Sliding cabinet doors hang from above, and their feet need a guide. Positions are from the cabinet's middle and the doors' lower edge.

- Each door has a plastic shoe below it, 430 long, 14 wide and 12 deep. The shoes run out to 635 on either side.
- End blocks: steel, inner faces at 640 to either side. A steel bracket supports the guide at the middle, with its top 22 below the doors. All three are to be welded on.
- The guide must hold the feet against a 100 N knock, in or out, and take none of the doors' weight.
- A door can lift by 2 and must stay guided.
- Dust and crumbs fall in.
- Two a cabinet, 600 a year.

Stock cold-formed channel, 20 x 20 x 2 in S235, already has the right shape, so it is only sawn to 1280 to fit between the end blocks.

It opens upward. The 16 inside width gives the shoe 1 of play on each side. The rim lies 2 below the door, so the shoe reaches 10 in, and still 8 when the door is lifted. Below the shoe 8 stays free, so no weight comes down on the channel and some dust can lie there without stopping a door. It does need cleaning out now and then.

A 100 N knock midway between an end and the middle bracket gives 100 x 640 / 4 / 719 = 22 MPa and bends it about 0.4 mm. It is powder coated after welding.

The part in CadQuery (millimetres):

```python
"""Channel. Open upward: it keeps the doors' feet from swinging out, and carries no weight.
The origin is the channel's centre, 12 below the doors' lower edge."""

import cadquery as cq

WIDTH = 1350
DOOR_W = 435
DOOR_X = 420
BUMPER_H = 5
CHANNEL = 20
CHANNEL_WALL = 2
SHOE = (DOOR_W - BUMPER_H, 14, 12)  # runs in the channel
END_W = 30
BLOCK_X = DOOR_X + BUMPER_H + (SHOE[0] + END_W) / 2

channel = (
    cq.Workplane("XY")
    .box(2 * BLOCK_X - END_W, CHANNEL, CHANNEL)
    .cut(
        cq.Workplane("XY")
        .box(WIDTH, CHANNEL - 2 * CHANNEL_WALL, CHANNEL)
        .translate((0, 0, CHANNEL_WALL))
    )
)

result = channel
```
